- Two impellers turn side by side in a drink dispenser's bowl. This part keeps their whirls apart, to limit foam, and holds impellers and axles in place.
- Datum: the bowl's inner floor, z = 0; x from the centre, y from the cabinet's front.
- Axles at (±63.5, 202): 5.8 mm shoulder at z 28, then a 3.6 mm neck up to 31.2, then a 4.5 mm head up to 35.
- Impellers: 64 mm across, tops at z 26.8.
- Floor: a ridge 8 mm wide and 1.4 mm high along x = 0. Rear wall at y 321, with a 13 mm radius at the floor.
- A valve plug occupies the space up to y 0.
- Fitted and removed daily by hand, without tools; washed in a sink.
- Should not hide the drink.
- Annual quantity: 4,000.

Parting the whirls takes a wall; holding the axles takes a bridge. One clear copolyester moulding does both.

The wall is a fin up to 3 mm thick on the centre line, from y 16 to 320. It stands on the floor's ridge and rises to z 31 beside the impellers, falling away towards the valve so that drink flows freely there. Its lower rear corner is cut off at 45° to clear the bowl's radius.

The bridge is 141 mm long, 16 mm wide and 3 mm thick, and rests on the axles' shoulders 1.2 mm above the impellers. Each 3.8 mm hole lies in a slit, open at the end, that makes two prongs 6.8 mm wide. The 4.5 mm head bears on the corners where hole and slit meet, √(1.9² − 1.2²) = 1.47 mm along the slit from the hole's centre. Passing it bends each prong by √(2.25² − 1.47²) − 1.2 = 0.50 mm over 28 mm: 3 × 0.50 × 6.8 / (2 × 28²) = 0.65 % strain, low enough for daily use.

A rib 10 mm deep stiffens the bridge's middle and ends 4 mm short of the impellers.

The part in FreeCAD (millimetres):

```python
"""Baffle. A fin that parts the two whirls, with a bridge that steadies the axles and keeps the impellers on."""

import math

import FreeCAD as App
import Part
from FreeCAD import Vector

LEADER_H = 1.4
STIR_X, STIR_Y = 63.5, 202
FLANGE_H = 1.8
TIP_NECK, BRIDGE_W, BRIDGE_SLIT = 3.6, 16, (56, 2.4)  # the slit bridge snaps over the tips
IMPELLER_D = 64
IMPELLER_H = 25
JOURNAL_TOP = FLANGE_H + IMPELLER_H + 1.2
BAFFLE_T, BAFFLE_R = 3, 60
BAFFLE_TOP = [(16, 3), (48, 17), (130, 24), (180, JOURNAL_TOP + BAFFLE_T), (320, JOURNAL_TOP + BAFFLE_T)]
SIDES = (-1, 1)
STIRRERS = [(s * STIR_X, STIR_Y) for s in SIDES]
Z = Vector(0, 0, 1)


def wedge(x, y, z, inset_x, inset_y):
    """A block of half widths x and y at z[0], less the insets at z[1] below, centred on the z axis."""
    solid = Part.makeWedge(
        inset_x - x, z[1], inset_y - y, -y, -x,
        x - inset_x, z[0], y - inset_y, y, x,
    )
    return solid.rotated(Vector(0, 0, 0), Vector(1, 0, 0), 90)


def block(x, y, z, radius=0, draft=0):
    """A rounded rectangle at z[0] that narrows by draft toward z[1]; x is a half width."""
    height = z[0] - z[1]
    inset = height * math.tan(math.radians(draft))
    half = (y[1] - y[0]) / 2
    if radius:
        parts = [wedge(x - radius, half, z, 0, inset)]
        for i, (sx, sy) in enumerate([(1, 1), (-1, 1), (-1, -1), (1, -1)]):
            centre = Vector(sx * (x - radius), sy * (half - radius), z[1])
            corner = Part.makeCone(radius - inset, radius, height, centre, Z, 90)
            parts.append(corner.rotated(centre, Z, 90 * i))
        solid = wedge(x, half - radius, z, inset, 0).multiFuse(parts).removeSplitter()
    else:
        solid = wedge(x, half, z, inset, inset)
    return solid.translated(Vector(0, sum(y) / 2, 0))


def slot(x, y, z, length, width, height):
    """An upright slot along x, centred on x and y, with round ends."""
    r = width / 2
    d = length / 2 - r
    a, b = Vector(x - d, y - r, z), Vector(x + d, y - r, z)
    c, e = Vector(x + d, y + r, z), Vector(x - d, y + r, z)
    outline = Part.Wire([
        Part.LineSegment(a, b).toShape(),
        Part.Arc(b, Vector(x + d + r, y, z), c).toShape(),
        Part.LineSegment(c, e).toShape(),
        Part.Arc(e, Vector(x - d - r, y, z), a).toShape(),
    ])
    return Part.Face(outline).extrude(Vector(0, 0, height))


top = JOURNAL_TOP + BAFFLE_T
front, rear = BAFFLE_TOP[0][0], BAFFLE_TOP[-1][0]

outline = [(front, 0), *BAFFLE_TOP, (rear, 14), (rear - 14, 0), (front, 0)]
side = Part.Face(Part.makePolygon([Vector(-2, y, z) for y, z in outline])).extrude(Vector(4, 0, 0))
bend = Vector(0, *BAFFLE_TOP[1])
side = side.makeFillet(BAFFLE_R, [min(side.Edges, key=lambda e: e.CenterOfMass.distanceToPoint(bend))])

fin = block(1.5, (front, rear), (top, LEADER_H), draft=0.7).common(side)
bridge = block(STIR_X + 7, (STIR_Y - BRIDGE_W / 2, STIR_Y + BRIDGE_W / 2), (top, JOURNAL_TOP), 6, 1)
rib = block(STIR_X - IMPELLER_D / 2 - 4, (STIR_Y - 1.1, STIR_Y + 1.1), (JOURNAL_TOP, JOURNAL_TOP - 10), draft=1)

necks = [Part.makeCylinder(TIP_NECK / 2 + 0.1, BAFFLE_T, Vector(x, y, JOURNAL_TOP)) for x, y in STIRRERS]
slits = [slot(x, y, JOURNAL_TOP, *BRIDGE_SLIT, BAFFLE_T) for x, y in STIRRERS]

result = fin.fuse(bridge).fuse(rib).removeSplitter()
for cutter in necks + slits:
    result = result.cut(cutter)
result = result.removeSplitter()
Part.show(result)
```
